Two small shafts in a figure's arm must not slide out of their bearings. Each is a plain, smooth stainless wire of 2 mm diameter that swings to and fro, one by 12° and one by 20°, up to three times a second. One bearing is a hole in a 3 mm plywood wall, the other a brass bush.

Design one part that fits both. It sits beside the bearing, turns with the shaft and runs against the bearing's face with 0.05 to 0.2 mm of play. The fitter sets that play on assembly and must be able to undo it for repair, reaching in from one side only.

Space is 5 mm in radius from the shaft's centre and 6 mm along it. Sideways force is no more than 1 or 2 N. The shafts can't be flattened, drilled or threaded. Each figure takes two, so we need 80 a year.

A ring with a set screw can be placed anywhere on a plain shaft and loosened again, which a pressed or soldered ring can't.

The ring is 7 mm in diameter and 5 mm long, turned from C360 brass bar. Brass machines quickly and runs well against the plywood. Against the brass bush it is like on like, which can gall when dry, so that face gets a drop of clock oil; at 2 N and so small a swing it then wears little. The bore is reamed to 2.03 mm, so the ring sits square on the wire and its face doesn't wobble.

One M2 hole enters from the side at mid-length. The wall is 2.5 mm thick there, about six turns of thread. To hold 2 N by friction, the screw must press with about 7 N (2 / (2 × 0.15), as the wire is gripped at the screw's tip and at the bore opposite), and the thread is ample for that. A drop of low-strength locking compound keeps the screw from working loose as the shaft swings, and a hex key can still undo it. A 3 mm set screw stands 0.5 mm proud and reaches 4 mm radius, still inside the space. With the hole in the middle, 1.5 mm of brass is left on each side, and the ring can be fitted either way round. The outer edges have 0.3 mm chamfers.

The part in FreeCAD (millimetres):

```python
"""Arm collar."""

import FreeCAD as App
import Part
from FreeCAD import Vector

REAMED = 0.03
CHAMFER = 0.3
SET_SCREW_Z = 2.5
ARM_SHAFT_D = 2
ARM_COLLAR_STEPS = ((7, 5),)


def rod(d, start, way, length):
    return Part.makeCylinder(d / 2, length, Vector(*start), Vector(*way))


def length_of(steps):
    return sum(length for _, length in steps)


def contour(steps, chamfer=0.0):
    """The (radius, z) corners of a turned outside or bore."""
    points, z = [], 0
    for d, length in steps:
        points += [(d / 2, z), (d / 2, z + length)]
        z += length
    if chamfer:
        (first, _), (last, _) = points[0], points[-1]
        points = [(first - chamfer, 0), (first, chamfer), *points[1:-1], (last, z - chamfer), (last - chamfer, z)]
    return points


def turned(steps, bores=0):
    """A piece from the lathe, with lead-in chamfers; bores is one diameter or a list of steps."""
    bores = bores if isinstance(bores, tuple) else ((bores, length_of(steps)),)
    corners = [Vector(r, 0, z) for r, z in contour(steps, CHAMFER) + contour(bores)[::-1]]
    profile = Part.Face(Part.makePolygon(corners + corners[:1]))
    return profile.revolve(Vector(0, 0, 0), Vector(0, 0, 1), 360)


steps = ARM_COLLAR_STEPS
bore = ARM_SHAFT_D + REAMED
screw_z = SET_SCREW_Z

ring = turned(steps, bore)
ring = ring.cut(rod(2, (0, 0, screw_z), (1, 0, 0), 10))

result = ring.removeSplitter()
Part.show(result)
```
